The battery of a filming drone overhangs its hub at the back and rests on two narrow rails. This is the right one.

From the floor under the rotor centre (x right, y aft, z up), the body plate has its outer face at x 13 and its top edge at z 69.5. M3 screws go into it at y 23.5, 53 and 82.5, z 65.5. Your top must be level with that edge, and takes a rubber strip from y 26 to 84, out to x 22.4. Straps of 20 mm leave the plate through slots at y 38.25 and 67.75, z 63 to 66, and must stay free. The hub's main plate has its top at z 59 and reaches under your front end; please rest on it there, to help carry the body's tail.

At full thrust the battery presses with 20 N. Cars get to 60 °C. 150 a year.

PETG, because it bears a hot car better than PLA, and printed, because lugs, ledge and hollows then come in one piece. The top face lies on the bed, so the rubber gets a smooth seat.

The ledge is 1.6 mm thick and stands out 6.4 mm beyond the lugs. Head room for the two rear screws cuts grooves 3.9 and 3.5 mm wide into its underside, and leaves 0.9 mm there. With 20 N spread along the other 50.6 mm of its 58 mm it bends by 64 N mm on 21.6 mm³, just under 3 MPa. A hollow of 6 mm radius leads it into the lugs.

Three lugs take the screws, with 3 mm of print under each head. A spine 3.2 mm high joins them above the strap slots, and clears these by 0.3 mm.

The first lug runs down to z 59 and stands on the main plate over a length of 8 mm. There it carries part of the tail's weight.

The model, in FreeCAD:

```python
"""Rail pad right. Its first lug stands on the main plate, and so bears the body's tail in flight."""

import FreeCAD as App
import Part
from FreeCAD import Vector

PRINTED_CLEAR = 3.4
HEAD_ROOM = 6.2  # round an ISO 7380 M3 head
PLATE_T = 3
BRACE_T = 2.5
ARM_T = 8
DECK_Z = 56
ARM_Z = DECK_Z + PLATE_T
BRACE_Z = ARM_Z + ARM_T
BRACE_TOP = BRACE_Z + BRACE_T
BODY_IN = 10  # the side plates stand 20 apart
BODY_OUT = BODY_IN + PLATE_T
RAIL_Y, RAIL_PITCH, RAIL_Z, RAIL_TOP = 23.5, 29.5, 65.5, BRACE_TOP
RAIL_POSTS = [(RAIL_Y + k * RAIL_PITCH, RAIL_Z) for k in range(3)]
CLAD_T = 3  # print under a screw's head
CLAD_X = BODY_OUT + CLAD_T
LEDGE_X = (10.3, 22.4)
LEDGE_Y = (26, 84)
LEDGE_T = 1.6
LUG_R, COVE_R, SPINE_H = 4, 6, 3.2  # a spine joins the lugs above the strap slots
LUG_PLAN = [(BODY_OUT, RAIL_Y - LUG_R, 0), (CLAD_X, RAIL_Y - LUG_R, 0), (CLAD_X + 0.5, LEDGE_Y[0], 4), (LEDGE_X[1], LEDGE_Y[0], 0), (LEDGE_X[1], LEDGE_Y[1], 0),
            (20, LEDGE_Y[1], 0), (CLAD_X, RAIL_POSTS[-1][0] + LUG_R, 0), (BODY_OUT, RAIL_POSTS[-1][0] + LUG_R, 0)]


def edges_at(shape, point):
    """The edges whose middle lies at a point."""
    return [e for e in shape.Edges if e.CenterOfMass.distanceToPoint(point) < 0.01]


def outline(corners, height):
    """A prism from corners (x, y, radius)."""
    points = [Vector(x, y, 0) for x, y, r in corners]
    prism = Part.Face(Part.makePolygon(points + points[:1])).extrude(Vector(0, 0, height))
    for x, y, r in corners:
        if r:
            prism = prism.makeFillet(r, edges_at(prism, Vector(x, y, height / 2)))
    return prism


under = RAIL_TOP - LEDGE_T
width = LEDGE_X[1] - BODY_OUT
along_x = Vector(1, 0, 0)

pad = Part.makeBox(width, 2 * LUG_R, RAIL_TOP - ARM_Z, Vector(BODY_OUT, RAIL_Y - LUG_R, ARM_Z))
lugs = [Part.makeBox(width, 2 * RAIL_PITCH, SPINE_H, Vector(BODY_OUT, RAIL_Y, RAIL_TOP - SPINE_H))]
for y, z in RAIL_POSTS[1:]:
    lugs.append(Part.makeCylinder(LUG_R, width, Vector(BODY_OUT, y, z), along_x))
    lugs.append(Part.makeBox(width, 2 * LUG_R, RAIL_TOP - z, Vector(BODY_OUT, y - LUG_R, z)))
pad = pad.multiFuse(lugs).removeSplitter()

cove = Part.makeBox(4 * COVE_R, 2 * LEDGE_Y[1], 4 * COVE_R, Vector(CLAD_X, 0, under - 4 * COVE_R))
cove = cove.makeFillet(COVE_R, edges_at(cove, Vector(CLAD_X, LEDGE_Y[1], under)))
pad = pad.cut(cove)

pad = pad.common(outline(LUG_PLAN, RAIL_TOP))

ledge = Part.makeBox(width, LEDGE_Y[1] - LEDGE_Y[0], LEDGE_T, Vector(BODY_OUT, LEDGE_Y[0], under))
pad = pad.fuse(ledge).removeSplitter()

for y, z in RAIL_POSTS:
    pad = pad.cut(Part.makeCylinder(PRINTED_CLEAR / 2, LEDGE_X[1], Vector(0, y, z), along_x))
    pad = pad.cut(Part.makeCylinder(HEAD_ROOM / 2, LEDGE_X[1], Vector(CLAD_X, y, z), along_x))

result = pad.removeSplitter()
Part.show(result)
```
